Please design the running surface for the drive wheels of an indoor robot. It sits on an aluminium hub 112 mm in diameter and 45 mm wide, whose axis runs 80 mm above the floor. The body's floor begins 26 mm outward of the hub's middle, and a fixed steel wing ends 27 mm inward of it. Each wheel normally presses on the floor with 65 N, between 40 and 90 N over the crest and foot of a ramp, and drives with up to 5 N m. Floors are stone and wood, with 4 mm seams. It must grip, run quietly and not creep round the hub. Two per robot, 600 a year.

Grip and quiet running on stone call for rubber, and 600 a year justify a simple two-part compression mould. The axle's height fixes the outside at 160 mm. On the 112 mm hub that leaves a section about 24 mm thick, enough to soften a 4 mm seam.

The width matches the hub's 45 mm and leaves 3.5 mm to the body's floor outside and 4.5 mm to the wing inside. The bore is 112.1 mm, which leaves room for a bond line. Peak torque puts 5 / 0.056 = 89 N on that bond, spread over about 15,800 mm², so glue alone holds it.

The tread is crowned by 1 mm. The mould parts on the crown, and the surface falls away from it to both sides, so each half draws off. The shoulders have a 7 mm radius.

CAD program (FreeCAD, mm):

```python
"""Tyre."""

import math

import FreeCAD as App
import Part
from FreeCAD import Vector

GLUE = 0.1
WHEEL_D = 160
WHEEL_W = 45
HUB_D = 112
TYRE_CROWN = 1
TYRE_EDGE = 7

inside = (HUB_D + GLUE) / 2
half_w = WHEEL_W / 2

# The crown's arc, centred on z = 0
crown_r = (half_w**2 + TYRE_CROWN**2) / (2 * TYRE_CROWN)
crown_x = WHEEL_D / 2 - crown_r

# The rounded edges, tangent to the side and to the crown
round_z = half_w - TYRE_EDGE
round_x = crown_x + math.sqrt((crown_r - TYRE_EDGE)**2 - round_z**2)
angle = math.atan2(round_z, round_x - crown_x)
middle = (angle + math.pi / 2) / 2

mid_x = round_x + TYRE_EDGE * math.cos(middle)
mid_z = round_z + TYRE_EDGE * math.sin(middle)
end_x = crown_x + crown_r * math.cos(angle)
end_z = crown_r * math.sin(angle)

section = Part.Wire([
    Part.LineSegment(Vector(inside, 0, -half_w), Vector(round_x, 0, -half_w)).toShape(),
    Part.Arc(Vector(round_x, 0, -half_w), Vector(mid_x, 0, -mid_z), Vector(end_x, 0, -end_z)).toShape(),
    Part.Arc(Vector(end_x, 0, -end_z), Vector(WHEEL_D / 2, 0, 0), Vector(end_x, 0, end_z)).toShape(),
    Part.Arc(Vector(end_x, 0, end_z), Vector(mid_x, 0, mid_z), Vector(round_x, 0, half_w)).toShape(),
    Part.LineSegment(Vector(round_x, 0, half_w), Vector(inside, 0, half_w)).toShape(),
    Part.LineSegment(Vector(inside, 0, half_w), Vector(inside, 0, -half_w)).toShape(),
])
tyre = Part.Face(section).revolve(Vector(0, 0, 0), Vector(0, 0, 1), 360)

result = tyre
Part.show(result)
```
